Behind the elbow of a press robot, the housing ends in a flat round face 100 mm across with a 70 mm hatch in it. Please design the lid.

All positions are from the hatch's centre, seen from behind. The housing has four M4 threads on an 86 circle, at 45 degrees. The lid carries two outlets for the customer's gripper. One is an air port with an M10 thread, a hexagon 16.1 across corners and a 16 mm nut inside. The other is an M16 socket with a hexagon 20.8 across corners and a 19 mm nut inside. On its inner side a bracket with cable plugs hangs from two M4 screws, 8 to the left and 6 and 19 below the centre. The lid comes off whenever the wrist's cables are unplugged, so it must lift away with everything on it. IP40; 400 a year.

A flat disc does this job: 2 mm DC01 steel, laser cut, tumbled and painted. At 98 mm it stays inside the 100 mm face, and it overlaps the hatch by 14 mm all round, where the four screws sit.

The outlets have to share the 70 mm hatch with the bracket, nuts included. The bracket takes the lower half, so the M16 socket goes 22 mm straight above the centre and the air port 20 to the right and 11 up. Their centres are 22.8 apart. The nuts' corners need 20.2 of that, so both can be turned. The socket's nut reaches 33 mm from the centre and the air port's 32, inside the hatch's 35, and the lid comes away with both fitted.

The holes are 10.2 and 16.2 for the outlets and 4.5 for all the M4 screws.

The model, in build123d:

```python
"""Tail cover."""

import math
from collections import namedtuple
from build123d import *

ELBOW_OFFSET = 150
CUT = Mode.SUBTRACT


def up(z, x=0, y=0):
    return Plane((x, y, z), (1, 0, 0), (0, 0, 1))


def right(x, y=0, z=0):
    return Plane((x, y, z), (0, 1, 0), (1, 0, 0))


def left(x, y=0, z=0):
    return Plane((x, y, z), (0, -1, 0), (-1, 0, 0))


def ahead(h, x=0, z=0):
    """Looks toward -y, h in front of the origin."""
    return Plane((x, -h, z), (1, 0, 0), (0, -1, 0))


def behind(h, x=0, z=0):
    return Plane((x, -h, z), (-1, 0, 0), (0, 1, 0))


def polar(r, angle):
    return r * math.cos(math.radians(angle)), r * math.sin(math.radians(angle))


def ring(pcd, count, start=0):
    return [polar(pcd / 2, start + 360 * k / count) for k in range(count)]


def outline(points, plane=Plane.XY):
    """A flat face through points (u, v); a third number rounds that corner."""
    with BuildSketch(mode=Mode.PRIVATE) as sketch:
        Polygon(*[p[:2] for p in points], align=None)
        for u, v, *radius in points:
            if radius:
                fillet(sketch.vertices().sort_by_distance((u, v, 0))[0], radius[0])
    return plane * sketch.sketch.face()


def turn(profile, plane=Plane.XY, mode=Mode.ADD):
    """Revolves a profile of (radius, height) about the plane's normal."""
    section = outline(profile, Plane(plane.origin, plane.x_dir, -plane.y_dir))
    revolve(section, Axis(plane.origin, plane.z_dir), mode=mode)


def rod(d, start, end, plane=Plane.XY, mode=Mode.ADD):
    turn([(0, start), (d / 2, start), (d / 2, end), (0, end)], plane, mode)


PITCH = {3: 0.5, 4: 0.7, 5: 0.8, 6: 1, 8: 1.25, 10: 1.5, 12: 1.75, 16: 1.5, 20: 1.5, 32: 1.5}
CLEAR = {3: 3.4, 4: 4.5, 5: 5.5, 6: 6.6, 8: 9, 10: 11, 16: 18}
POINT = math.tan(math.radians(20))  # cone of a 140 degree drill
Holes = namedtuple("Holes", "plane spots d depth kind through sink", defaults=("plain", True, None))  # sink: a counterbore (d, depth)


def tapped(plane, spots, m, depth, through=False):
    return Holes(plane, spots, m, depth, "tapped", through)


def passing(plane, spots, m, depth, sink=None):
    return Holes(plane, spots, CLEAR[m], depth, sink=sink)


def zero_mark(plane, depth=4, through=False):
    """One of a pair across a joint: the pins of a gauge enter both only at the joint's zero."""
    return Holes(plane, [(0, 0)], 3, depth, through=through)


def pilot_drill(holes):
    """Diameter and full depth of the drill that goes first."""
    if holes.kind == "tapped":
        return round(holes.d - PITCH[holes.d] + 0.001, 1), holes.depth + 2 * PITCH[holes.d]
    return (holes.d - 0.2, holes.depth + 1) if holes.kind == "reamed" else (holes.d, holes.depth)


def drill(*patterns):
    for holes in patterns:
        r, (d, deep) = holes.d / 2, pilot_drill(holes)
        mouth = [(holes.sink[0] / 2, 0.2), (holes.sink[0] / 2, -holes.sink[1]), (r, -holes.sink[1])] if holes.sink else [(r, 0.2)]
        floor = [(r, -holes.depth - 0.2), (0, -holes.depth - 0.2)] if holes.through else [(r, -holes.depth), (d / 2, -holes.depth), (d / 2, -deep), (0, -deep - POINT * d / 2)]
        with BuildPart(mode=Mode.PRIVATE) as hole:
            turn([(0, 0.2), *mouth, *floor])
        add([holes.plane.location * Pos(*spot) * hole.part for spot in holes.spots], mode=CUT)


Lug = namedtuple("Lug", "r x half deep wide screws")  # where it meets its buffers, and its half width there; the buffers' size along the radius and along the axis, and their screws
J3_LUG = Lug(102, -66, 19.5, 35, 20, [(-7, 0), (7, 0)])
NECK_END = 196
CASE_REAR = 110
TAIL_D = 116
TAIL_END = -130
ELBOW_D = 180
ELBOW_LEFT = -50
Cycloid = namedtuple("Cycloid", "od body out length under over pcd count m out_pcd out_count bore ratio")
RV1 = Cycloid(222, 176, 150, 68, 35, 55, 204, 8, 8, 110, 9, 61, 32.54)
RV3 = Cycloid(159, 130, 118, 66, 22, 43, 145, 12, 6, 88, 9, 34, 126)
RV3_AT = -73
J1_MOTOR_ANGLE = 101.25


def case_spots(unit):
    return ring(unit.pcd, unit.count, J1_MOTOR_ANGLE + 22.5 if unit is RV1 else 15)


def flipped(source, target, spots):
    """Spots of one plane as another, parallel one sees them."""
    seen = [target.to_local_coords(source.from_local_coords(spot)) for spot in spots]
    return [(round(p.X, 3), round(p.Y, 3)) for p in seen]


Wave = namedtuple("Wave", "od flange pcd count body length out out_z out_pcd out_count out_m out_depth pilot pilot_l")
SW25 = Wave(107, 9, 96, 12, 86, 18, 76, 21, 57, 12, 4, 6, 80, 27.5)
ROLL_CENTRES = 129.37
GROMMET_D = 22
FLAT_SHEET = 2
LID_T = 2
AIR_HOLE = 10.2
ELBOW = lambda x: right(x, 0, -ELBOW_OFFSET)
J3_OUT, J3_SEAT = left(ELBOW_LEFT, 0, -ELBOW_OFFSET), RV3_AT + RV3.over
ADAPTER_SEAT = 26
ADAPTER_PCD = 128
ROLL_SEAT = 170
RING_SCREWS = ring(136, 16, 11.25)
BELT_COVER_AT = 139
BELT_COVER_U = -9
BELT_COVER_SCREWS = [(ROLL_CENTRES + BELT_COVER_U, z) for z in (-40, 40)]
STOP_SEAT = J3_LUG.x + J3_LUG.wide / 2
STOP_RADII = (88, 112)
STOP_SCREWS = [polar(sum(STOP_RADII) / 2, 105 + 14 * k) for k in range(4)]
VALVE_SCREWS = [(0, 65), (0, 105)]  # for the bracket of the gripper's valve
CRANE_PLANE = up(TAIL_D / 2 + 3, 0, 30)
CRANE_DEPTH = 23
ROLL_PLATE_SCREWS, OUTLET3 = [(u, side * v) for u, v in ((-26, 38.5), (8, 36)) for side in (1, -1)], behind(-89.8, 4, -ELBOW_OFFSET)
TAIL_COVER_D = 98
TAIL_PCD = 86
USER_AT = (0, 22)
TAIL_AIR_AT = (20, 11)
TAIL_GLAND = 50
TAIL_GLAND_FACE = -62
ELBOW_HOLES = dict(
    case=tapped(J3_OUT.offset(ELBOW_LEFT - J3_SEAT), flipped(ELBOW(0), J3_OUT, case_spots(RV3)), RV3.m, 16),
    adapter=tapped(ELBOW(ADAPTER_SEAT), ring(ADAPTER_PCD, 8, 22.5), 6, 13),
    leads=Holes(right(TAIL_D / 2 - 2, 74), [(0, 0)], GROMMET_D, 11),
    socket=tapped(right(TAIL_D / 2 - 2, 48), [(0, 0)], 16, 11, True),  # the J4 motor plugs in here
    gland=tapped(left(TAIL_GLAND_FACE, -TAIL_GLAND), [(0, 0)], 32, 14, True),
    roll=tapped(ahead(ROLL_SEAT), ring(SW25.pcd, SW25.count, 180 / SW25.count), 4, 9),
    plate=tapped(behind(CASE_REAR, ROLL_CENTRES), [(-u, v) for u, v in ROLL_PLATE_SCREWS], 5, 12),
    duct=Holes(OUTLET3, [(0, 0)], 5, 44),
    outlet=tapped(OUTLET3, [(0, 0)], 6, 9),
    cover=tapped(behind(TAIL_END), ring(TAIL_PCD, 4, 45), 4, 10, True),
    ring=tapped(ahead(NECK_END), RING_SCREWS, 4, 10.5),
    belt_cover=passing(behind(CASE_REAR), [(-x, z) for x, z in BELT_COVER_SCREWS], 4, BELT_COVER_AT - CASE_REAR),
    stop=tapped(J3_OUT.offset(ELBOW_LEFT - STOP_SEAT), flipped(ELBOW(0), J3_OUT, STOP_SCREWS), 8, 16),
    valve=tapped(up(TAIL_D / 2), VALVE_SCREWS, 6, 9),
    crane=tapped(CRANE_PLANE, [(0, 0)], 12, CRANE_DEPTH, True),
    zero=zero_mark(behind(1.3 - ELBOW_D / 2, ELBOW_LEFT + 8, -ELBOW_OFFSET)),
)
FLAT_ROWS = {"J5": -19, "J6": -6}
BRACKET_HOLES = passing(up(FLAT_SHEET), [(8, v) for v in FLAT_ROWS.values()], 4, FLAT_SHEET)
BRACKET_SCREWS = passing(up(LID_T), flipped(ahead(0), behind(0), BRACKET_HOLES.spots), 4, LID_T)

with BuildPart() as cover:
    rod(TAIL_COVER_D, 0, LID_T)
    drill(passing(up(LID_T), ELBOW_HOLES["cover"].spots, 4, LID_T), Holes(up(LID_T), [TAIL_AIR_AT], AIR_HOLE, LID_T), Holes(up(LID_T), [USER_AT], 16.2, LID_T), BRACKET_SCREWS)

result = cover.part
```
